Splash water must stay out of the connector box at the back of a robot's base, where a 4 mm steel plate closes a cast-iron box. The box's face is left as cast. It measures 290 by 270 mm over its edges, which are rounded by 3 mm, so that 284 by 264 mm of it is flat. Its mouth measures 246 by 226 mm with 14 mm corners. The plate is 284 by 264 mm with 11 mm corners. From their common centre, eight M6 screws sit at (±134, ±124), (0, ±124) and (±134, 0) mm. Oil mist and grease are about, and the joint is opened now and then for service. Design the seal between the two faces, for 400 boxes a year.

A flat ring suits two plain faces, and needs no groove in the casting. NBR withstands the oil and grease. At 400 a year a steel-rule die is cheap and cuts outline, mouth and holes in one stroke.

The outside follows the plate, 284 by 264 mm, so that nothing sticks out. The inside follows the mouth, 246 by 226 mm. This leaves a band 19 mm wide. The 6.6 mm screw holes have 7.7 mm of rubber on the wet-sensitive inner side and 4.7 mm outside, with 3.5 mm left at the rounded corners, the narrowest place.

The sheet is 2 mm thick and is tightened to 1.6 mm at the screws. That 20% squeeze, 0.4 mm, takes up the roughness of the cast face, but not a hollow of 0.4 mm or more. The face is therefore tried with a straightedge and a feeler gauge, and milled flat if it is more than 0.2 mm hollow. Between screws, up to 134 mm apart, the 4 mm plate bows and squeezes less, so tightness there is to be tested.

The model, in CadQuery:

```python
"""Plate gasket."""

import cadquery as cq

CLEARANCE = {3: 3.4, 4: 4.5, 5: 5.5, 6: 6.6, 8: 9, 10: 11, 12: 13.5, 16: 17.5, 20: 22}


def four(width, height, centre=(0, 0)):
    return [(centre[0] + a * width / 2, centre[1] + b * height / 2) for a, b in ((1, 1), (-1, 1), (-1, -1), (1, -1))]


BOX_W = 290
BOX_H = 270
GASKET_T = 2
PLATE_SCREWS = four(BOX_W - 22, BOX_H - 22) + [(0, s * (BOX_H / 2 - 11)) for s in (1, -1)] + [(s * (BOX_W / 2 - 11), 0) for s in (1, -1)]


def plate(length, width, radius, thick):
    return cq.Workplane("XY").rect(length, width).extrude(thick).edges("|Z").fillet(radius)


rim = plate(BOX_W - 6, BOX_H - 6, 11, GASKET_T)
mouth = plate(BOX_W - 44, BOX_H - 44, 14, GASKET_T)
holes = PLATE_SCREWS
screw = 6

gasket = (
    rim.cut(mouth)
    .faces(">Z")
    .workplane(origin=(0, 0, GASKET_T))
    .pushPoints(holes)
    .hole(CLEARANCE[screw])
)

result = gasket
```
